This is the floor of a six-rotor drone's centre frame. Measured from its centre, with Y toward the tail, it carries six arm clamps at 60 degree steps from the X axis, each 56 mm wide and 40 long, centred at radius 98, with M4 screws 14 mm in and out and 23 to each side. Four leg sockets hang below on M4 screws at (±88.3, ±75), (±103.3, ±58) and (±103.3, ±92), and six M3 standoffs stand at radius 58, midway between the arms. Each arm lifts up to 120 N at radius 800, and the legs pull down with 500 N in all. The plate lies in a plastic tub whose inner wall is an octagon through (±127.3, ±85.9) and (±47, ±133.3); 11 mm posts rise through it at (±119, ±43). Leads pass in a 30 x 20 mm oval grommet at (0, 91) and a 16 mm round one at (0, 116), both for walls of 2 to 2.5 mm.

Every interface is a hole or a notch in one plane, so a flat blank cut by laser does the whole job, and no tool is needed for 1,000 a year. It is 7075-T6, black anodised against the damp.

An arm's moment about its clamp is 120 N x 0.702 m = 84 N m. With a second plate above the clamps, 42.5 mm away between mid-planes, this becomes a pull of 2 kN in the lower plate. The strip under a clamp, less two 4.5 mm holes, is 47 x 2.5 mm and bears 17 MPa. The 2.5 mm thickness is also the most that the grommets take.

The outline follows the tub 0.55 mm inside its side walls, and is cut square at 130 mm fore and aft. The posts pass through 14 mm notches open to the edge, which leave 1.5 mm round each post and let the tub come up from below. Screw holes are 4.5 and 3.4 mm, for M4 and M3.

The part in OpenSCAD (millimetres):

```openscad
// Lower plate.

$fn = 96;

ARMS = 6;
ARM_Z = 578;
CLEAR_3 = 3.4;
CLEAR_4 = 4.5;
BODY = [131, 88, 48, 137];  // side, corner, nose, tip
BAND_H = 29;
TOWERS = [for (sx = [1, -1], sy = [1, -1]) [sx * 119, sy * 43]];
PLATE = 2.5;
SADDLE_R = 98;
SADDLE_BOLTS = [for (sx = [1, -1], sy = [1, -1]) [sx * 14, sy * 23]];
PILLAR_R = 58;
LEAD_SLOT = [0, 91];
LEAD_SLOT_SIZE = [30, 20];
LOOM_HOLE = [0, 116];
LOOM_HOLE_D = 16;
LEG_LEAN = 12.5;
LEG_Y = 75;
SKID_X = 223;
FOAM_D = 36;
SKID_Z = FOAM_D / 2;
LEG_TOP = (ARM_Z - BAND_H - SKID_Z) / cos(LEG_LEAN);
LEG_X = SKID_X - LEG_TOP * sin(LEG_LEAN);
SOCKET_SCREWS = [[-17, 0], [-2, 17], [-2, -17]];
LEG_SCREWS = [for (sx = [1, -1], sy = [1, -1], p = SOCKET_SCREWS)
    [sx * (LEG_X + p[0]), sy * LEG_Y + p[1]]];

module octagon(side, corner, nose, tip) {
    polygon([
        [nose, -tip], [side, -corner], [side, corner], [nose, tip],
        [-nose, tip], [-side, corner], [-side, -corner], [-nose, -tip]
    ]);
}

module round_the_ring() {
    for (k = [0 : ARMS - 1])
        rotate(360 * k / ARMS)
            children();
}

module holes(places, d) {
    for (p = places)
        translate(p)
            circle(d = d);
}

module slot(length, width) {
    hull()
        for (sx = [1, -1])
            translate([sx * (length - width) / 2, 0])
                circle(d = width);
}

module outline() {
    offset(r = 8)
        offset(delta = -8)
            intersection() {
                offset(delta = -4.2)
                    octagon(BODY[0], BODY[1], BODY[2], BODY[3]);
                square([2 * BODY[0], 2 * BODY[3] - 14], center = true);
            }
}

linear_extrude(height = PLATE)
    difference() {
        outline();
        for (p = TOWERS)
            translate([p[0] * 1.08, p[1]])
                slot(33, 14);
        translate(LEAD_SLOT)
            slot(LEAD_SLOT_SIZE[0], LEAD_SLOT_SIZE[1]);
        holes([LOOM_HOLE], LOOM_HOLE_D);
        round_the_ring()
            translate([SADDLE_R, 0])
                holes(SADDLE_BOLTS, CLEAR_4);
        holes(LEG_SCREWS, CLEAR_4);
        round_the_ring()
            rotate(30)
                holes([[PILLAR_R, 0]], CLEAR_3);
    }
```
